A spray head hangs under each side arm of a drone, clear of the motor. I need the piece between the arm's holder and the head.

Measured from its lower end: the head's socket, 30.1 mm in bore, covers the lowest 30 mm or so. The holder's socket starts at 199 mm and ends at 238 mm; it is 30.8 mm at its mouth and narrows to 30.1 mm. Both sockets are glued, and 2.9 mm tapping screws secure them: two opposite each other at 19 mm, and one at 205 mm, a quarter turn round from those. An 8 mm hose and a 3 mm lead run down inside.

The head weighs about 0.5 kg, with its centre some 270 mm below the holder's mouth. Reckon with 3 g sideways. Spray liquid wets everything. Four per drone, 8,000 a year.

Two round sockets and a hose inside make this a tube. I saw it from 6061-T6, 30 mm outside with a 1.5 mm wall, 238 mm long, so that it fills the holder's socket to its end. After drilling it is anodised against the spray liquid.

Strength decides little here. 0.5 kg at 3 g is 15 N, which bends the tube with 4 N m at the holder's mouth; its section modulus of 912 mm³ keeps that under 5 MPa. The wall is set by the screws, which need metal to bite in, and by handling.

The 27 mm bore leaves the hose and lead plenty of room to pass the screws' tips. The three holes are 2.3 mm, for the 2.9 mm screws to form their own thread. Each goes through one wall only. The glue carries the load, and the screws hold the parts in line while it sets and keep them if it fails.

CAD program (OpenSCAD, mm):

```openscad
// Drop rod.

$fn = 96;

ROD_D = 30;
ROD_WALL = 1.5;
ROD_TOP = -30;
ROD_END = -268;
ROD_SCREWS = [-63, -249];
HOLE_D = 2.3;
HOLE_DEPTH = 3;
eps = 1;

// [height, direction around the rod]
ROD_FIXINGS = [[ROD_SCREWS[0], 90], [ROD_SCREWS[1], 0], [ROD_SCREWS[1], 180]];

module tube_length(d, wall, length) {
    linear_extrude(length)
        difference() {
            circle(d = d);
            circle(d = d - 2 * wall);
        }
}

module drop_rod_holes() {
    for (f = ROD_FIXINGS)
        translate([0, 0, f[0] - ROD_END])
            rotate([0, 0, f[1]])
                translate([ROD_D / 2 - HOLE_DEPTH, 0, 0])
                    rotate([0, 90, 0])
                        cylinder(d = HOLE_D, h = HOLE_DEPTH + eps);
}

module drop_rod() {
    difference() {
        tube_length(ROD_D, ROD_WALL, ROD_TOP - ROD_END);
        drop_rod_holes();
    }
}

drop_rod();
```
